Three switch modules stand side by side in a timer's face. This piece closes their left end and helps to hold the row in the face. Sizes in mm: x runs back and y up from the modules' common axle, and widths count left from the first module's side.
- Module: front flange 24 high, from x −13 to −11.5; body ±11 high, back to x 20.9.
- The module's side has two hexagonal holes at (16.5, ±4.4), 1.5 across flats and 2.8 deep.
- Face plate: from x −11.5 to −8.55. Its opening is 22.3 high and ends 2.65 left of the module.
- The row goes in from the front without tools and must stay there. Finger pushes of 30 N act backwards.
- Visible from the front, so it continues the flange's line.
- 50,000 a year.

The cap is a flat plate with its arms and catches in outline, so a plain two-part mould makes it, in ABS. The plate is 2.5 thick, which leaves 0.15 to the opening's edge. In front, a flange 4 wide and 24 high overlaps the face plate by 1.35 and takes its part of a finger's push.

Two slots in the plate free a snap arm at top and bottom, 1.3 thick and rooted at x 6. Each catch rises to 11.65 and must duck 0.5 to pass the opening. Over 14 of length that is 1.5 × 1.3 × 0.5 / 14² = 0.5% strain. A long ramp presses the arm in on the way, and a square face then drops behind the plate with 0.25 of play.

Two pegs of 1.6, 1.8 long and chamfered, crush the flats of the 1.5 holes, so cap and module hold together before the row is mounted.

CAD program (OpenSCAD, mm):

```openscad
// Left end cap. x runs back and y up from the axle; z runs right from the module's side, so the cap's width lies at negative z.

$fn = 96;

SNAP_PLAY = 0.25;
PLATE_BACK = 2.8;  // the face plate's back, from the timer's face; the plate's front stands LAND_OUT proud of that
LAND_OUT = 0.15;
FLANGE_H = 24;
FLANGE_T = 1.5;
CAP_W = 4;
INSIDE = -11.5;
BACK = 19.8;
BODY_H = 22;
WALL = 1.1;
FRONT = INSIDE - FLANGE_T;
PEG_D = 1.6;
PEG_L = 1.8;
PEG_LEAD = 0.25;
PEGS = [[16.5, 4.4], [16.5, -4.4]];  // each crushes the six flats of its hole, and holds the row together until the face plate's opening shuts it in
CAP_T = 2.5;
CATCH_H = 0.65;
FLANGE_R = 0.4;
eps = 0.01;

top = BODY_H / 2;
catch = INSIDE + LAND_OUT + PLATE_BACK + SNAP_PLAY;

// flange, rounded at its front, its ends and its outer (left) side, but not where it meets the module
module flange() {
    r = FLANGE_R;
    hull() {
        translate([FRONT + r, -FLANGE_H / 2, r - CAP_W])
            cube([FLANGE_T - r, FLANGE_H, CAP_W - r]);
        for (y = [-1, 1] * (FLANGE_H / 2 - r))
            translate([FRONT + r, y, r - CAP_W]) {
                sphere(r);
                cylinder(h = CAP_W - r, r = r);
                rotate([0, 90, 0]) cylinder(h = FLANGE_T - r, r = r);
            }
    }
}

module half_plate() {
    polygon([
        [INSIDE - eps, 0], [BACK + WALL, 0], [BACK + WALL, top],
        [catch + 5, top], [catch + 0.6, top + CATCH_H], [catch, top + CATCH_H], [catch, top],
        [INSIDE + 1.3, top], [INSIDE + 1.3, top - 1.3], [6, top - 1.3],
        [6, top - 3], [INSIDE - eps, top - 3]
    ]);
}

// plate with two snap arms
module plate() {
    translate([0, 0, -CAP_T])
        linear_extrude(CAP_T) {
            half_plate();
            mirror([0, 1]) half_plate();
        }
}

module peg() {
    rotate_extrude()
        polygon([
            [0, -eps], [PEG_D / 2, -eps], [PEG_D / 2, PEG_L - PEG_LEAD],
            [PEG_D / 2 - PEG_LEAD, PEG_L], [0, PEG_L]
        ]);
}

union() {
    flange();
    plate();
    for (p = PEGS)
        translate(p) peg();
}
```
